Inside a robot's forearm, three shafts run one within another; this is the outermost, and it turns a reducer's input at up to 2,450 rpm and 24 N m. Distances are in mm forward from the elbow axis. A gear with a 63 bore, shrunk on and keyed, occupies 196 to 228, and a 65 x 85 x 10 ball bearing 243 to 253. A thin bearing for the next shaft, 55 outside and 6 wide, sits inside the rear end at 196. The reducer's input sleeve has a 63.04 bore from 890 to 941. Both keys are 8 x 5, 14 long. The next shaft carries a 51 mm ring, and the forearm's bore narrows to 78. The aluminium forearm grows more than steel when warm. 1,000 a year.

Torque hardly matters here: 24 N m gives about 1 MPa in the 63 mm ends beside the keyways. The neighbours set the diameters. A 52 mm bore clears the inner ring by 0.5 mm a side, and 68 mm outside leaves 5 mm to the forearm.

The shaft is a 42CrMo4 tube of which only the ends are turned, which saves machining over the long middle. The shoulder at 253 mm locates the ball bearing. The front end slides in the reducer's sleeve, with 1 mm left at the bottom of its bore, so the forearm can grow and shrink without loading the bearings.

The gear grips a 63.04 mm seat from 208 to 228 mm only. Behind that the shaft is relieved to 62 mm, so the shrink doesn't squeeze the thin bearing, which sits in a 55.04 mm counterbore. Each keyway is 3 mm deep and leaves 2.5 mm of wall.

The model, in CadQuery:

```python
"""Outer shaft."""

import cadquery as cq

EDGE_BREAK = 0.5
SLIP = 0.04
LIGHT_PRESS = 0.01
CASE_FRONT = 255
SPIGOT_END = CASE_FRONT - 12
KEY_WIDTH, KEY_DEPTH = 8, 3  # DIN 6885; depth in the shaft
WHEEL_BORE, SHRINK = 63, 0.04  # at 150 degrees the bore opens by 0.09
WHEEL_SEAT = WHEEL_BORE + SHRINK
KEY_LENGTH = 14
START, END = 196, 940
SHAFT_KEYS = [218, 925]

# steps (diameter, to z)
OUTER = [(62, 208), (WHEEL_SEAT, 228), (65 + LIGHT_PRESS, SPIGOT_END + 10), (68, 888), (WHEEL_BORE, END)]
INNER = [(55 + SLIP, 202), (52, END)]  # relieved over the thin bearing


def stepped(start, steps):
    """The corners (radius, z) along a row of diameters."""
    points, z = [], start
    for d, top in steps:
        points += [(d / 2, z), (d / 2, top)]
        z = top
    return points


def turned_side(steps, way):
    """One side of the turned piece, with the edges at its two ends chamfered."""
    side = stepped(START, steps)
    (r0, z0), (r1, z1) = side[0], side[-1]
    return [
        (r0 + way * EDGE_BREAK, z0),
        (r0, z0 + EDGE_BREAK),
        *side[1:-1],
        (r1, z1 - EDGE_BREAK),
        (r1 + way * EDGE_BREAK, z1),
    ]


outer, inner = turned_side(OUTER, -1), turned_side(INNER, 1)

shaft = (
    cq.Workplane("XZ")
    .polyline(outer + inner[::-1])
    .close()
    .revolve(360, (0, 0, 0), (0, 1, 0))
)

keyways = (
    cq.Workplane("YZ", origin=(WHEEL_BORE / 2 - KEY_DEPTH, 0, 0))
    .pushPoints([(0, z) for z in SHAFT_KEYS])
    .slot2D(KEY_LENGTH, KEY_WIDTH, 90)
    .extrude(KEY_DEPTH + 0.5)
)

result = shaft.cut(keyways)
```
